- Covers the ring of shoulder screws in a robot arm's hub, to keep weld spatter and dirt off them. It carries no load.
- Datum: the hub's axis and the floor of its recess; x forward, y along the arm.
- The recess is 280 mm wide, opening to 296 mm from 28 mm above its floor.
- Two posts with M6 threads stand at (0, ±126), with their tops 30 mm above the floor.
- A round boss, 112 mm across, rises through the recess at (175, -15) and must stay uncovered.
- Screw heads under the cover rise 16 mm.
- It has to come off with one hex key for shoulder service.
- 300 a year.

With no load to carry, a flat 3 mm sheet of S235 will do, laser cut and painted. The posts already hold it 14 mm above the screw heads, so it needs no flange or pressing.

The disc is 292 mm across, which leaves 2 mm all round in the 296 mm opening. That covers the casting's tolerance and the paint. On the boss's side I cut a round bite of 58 mm radius, also 2 mm clear. The two points where the bite meets the rim would be sharp, so they get 4 mm radii.

Two plain 6.6 mm holes take button-head M6 screws into the posts. The cover isn't a seal, so the gap round it does no harm.

The part in build123d (millimetres):

```python
"""Hub cover. x and y are the brief's; z = 0 is its underside, on the tops of the posts, 30 mm above the recess's floor, and z points out of the recess."""

import math
from collections import namedtuple
from build123d import *

CLEAR = {3: 3.4, 4: 4.5, 5: 5.5, 6: 6.6, 8: 9, 10: 11, 12: 13.5, 16: 17.5, 20: 22}
WAYS = {"+x": (1, 0, 0), "-x": (-1, 0, 0), "+y": (0, 1, 0), "-y": (0, -1, 0), "+z": (0, 0, 1), "-z": (0, 0, -1)}
Screws = namedtuple("Screws", "at points size length grip standard", defaults=("ISO4762",))


def facing(way, x=0, y=0, z=0):
    return Plane((x, y, z), (0, 1, 0) if way[1] == "x" else (1, 0, 0), WAYS[way]).location


LID_T = 3
STANDOFF = (6, 10, 30, 10)
CRANK = (175, -15)
PIN_SHANK = (56, 60)
HUB_FLOOR = -205
HUB_COVER_D = 292
HUB_COVER_GAP = 2
CRANK_BOSS = 2 * PIN_SHANK[0]  # it stands in the hub's recess, so that the balancer's pin has 28 of iron all round; its press fit strains that with 110 MPa
HUB_COVER_HOLES = ((0, -126), (0, 126))
HUB_COVER_AT = facing("-y", y=HUB_FLOOR - STANDOFF[2])
HUB_COVER_SCREWS = Screws(HUB_COVER_AT * Pos(0, 0, LID_T), HUB_COVER_HOLES, 6, 12, LID_T, "ISO7380")


def hub_cover_outline():
    with BuildSketch() as cover:
        Circle(HUB_COVER_D / 2)
        with Locations(CRANK):  # it fits round the boss of the balancer's pin
            Circle(CRANK_BOSS / 2 + HUB_COVER_GAP, mode=Mode.SUBTRACT)
        fillet([v for v in cover.vertices() if math.dist((v.X, v.Y), CRANK) > CRANK_BOSS / 2], 4)
        with Locations(HUB_COVER_SCREWS.points):
            Circle(CLEAR[6] / 2, mode=Mode.SUBTRACT)
    return cover.sketch


with BuildPart() as cover:
    extrude(hub_cover_outline(), amount=LID_T)

result = cover.part
```
